- Closes a junction box against dust and dripping water, and swings open for wiring.
- Datum: the centre of the box's upstand, at the height of its top edge. The upstand measures 261 x 241 mm outside and rises 23 mm from a flat rim of 285 x 265 mm.
- A foam gasket, 6 mm thick and 12 mm wide, is glued inside this part and should be pressed down by 2 mm.
- Two weld-on hinges sit on the long side at x ±85. Their pins lie at y 134 and 17.5 mm below the datum. The moving leaves are 40 mm wide and reach from 4 to 20 mm above the pin.
- A cam lock with a 19 mm thread, 16 mm across its two flats, stands at y -92.
- The box holds 400 V terminals, so this part is earthed by a wire of its own. The wire's ring terminal goes on an M6 x 12 weld stud inside, at x -20, y 85.
- Nothing may stand out past the rim except the hinges.
- Opened by hand, indoors. 20 a year.

A shallow tray does it: 1.5 mm DC01, cut as one blank and folded on four sides to 285 x 265 mm, so it ends flush with the rim below.

To press 6 mm of foam by 2 mm, the inside face has to lie 4 mm above the upstand. The sides are 18 mm high. They reach 12.5 mm down past the upstand's edge, so drips fall clear of the gasket, and they stop 10.5 mm above the rim. Above the lower edge, 15 mm of each side is flat before the bend starts, which gives the hinge leaves a face to be welded to.

The lock's hole has two flats, 0.2 mm wider than the lock, so the lock can't turn with its key. The earth stud is welded onto the flat sheet and needs no hole; it is masked when the lid is painted, so that the ring terminal meets bare metal. The corners keep a 0.5 mm gap for welding. The open edges are broken by 0.3 mm, as this is the part that people take hold of.

The model, in FreeCAD:

```python
"""Box lid. Lying on its back, turned over about y, so x runs the other way than in the brief.

The origin is the middle of its outer face, which lies 5.5 mm above the brief's datum when the lid is shut.
"""

import FreeCAD as App
import Part
from FreeCAD import Vector

EDGE_BREAK = 0.3  # on the open cut edges of pieces that are too large to tumble
BOX_L = 285
BOX_W = 265
SHEET = 1.5
BEND_R = 1.5
CORNER_GAP = 0.5
LID_H = 18
LOCK_Y = -92
FOLD = BEND_R + SHEET  # outside radius of each bend
NOTCH = FOLD + 1  # the corner reliefs reach this high


def rounded_block(wide, long, low, high, radius):
    """A block along y from low to high, with its two long bottom edges rounded."""
    block = Part.makeBox(wide, long, high - low, Vector(-wide / 2, -long / 2, low))
    edges = [e for e in block.Edges if e.CenterOfMass.z < low + 0.01 and abs(e.CenterOfMass.x) > wide / 4]
    return block.makeFillet(radius, edges)


def folded_tray(high):
    """Four walls folded up from one blank; the long walls lap the short ones."""
    parts = []
    for angle, wide, long, lap in ((0, BOX_L, BOX_W, BOX_W - 2 * (SHEET + CORNER_GAP)), (90, BOX_W, BOX_L, BOX_L)):
        length = long - 2 * FOLD
        channel = rounded_block(wide, length, 0, high, FOLD).cut(
            rounded_block(wide - 2 * SHEET, length, SHEET, high, BEND_R)
        )
        walls = [
            Part.makeBox(SHEET, lap, high - NOTCH, Vector(x, -lap / 2, NOTCH))
            for x in (-wide / 2, wide / 2 - SHEET)
        ]
        for shape in [channel] + walls:
            parts.append(shape.rotated(Vector(0, 0, 0), Vector(0, 0, 1), angle))
    tray = parts[0].multiFuse(parts[1:]).removeSplitter()
    edges = [e for e in tray.Edges if e.CenterOfMass.z > NOTCH + EDGE_BREAK and e.Length > 2 * SHEET]
    return tray.makeChamfer(EDGE_BREAK, edges)


def lock_outline(room=0):
    """The double-D of a 19 mm cam lock."""
    wide = 16 + 2 * room
    disc = Part.Face(Part.Wire(Part.makeCircle(19 / 2 + room)))
    return disc.common(Part.makePlane(wide, 25, Vector(-wide / 2, -25 / 2, 0))).Faces[0]


lock_hole = lock_outline(0.1).extrude(Vector(0, 0, SHEET)).translated(Vector(0, LOCK_Y, 0))
lid = folded_tray(LID_H).cut(lock_hole)

result = lid
Part.show(result)
```
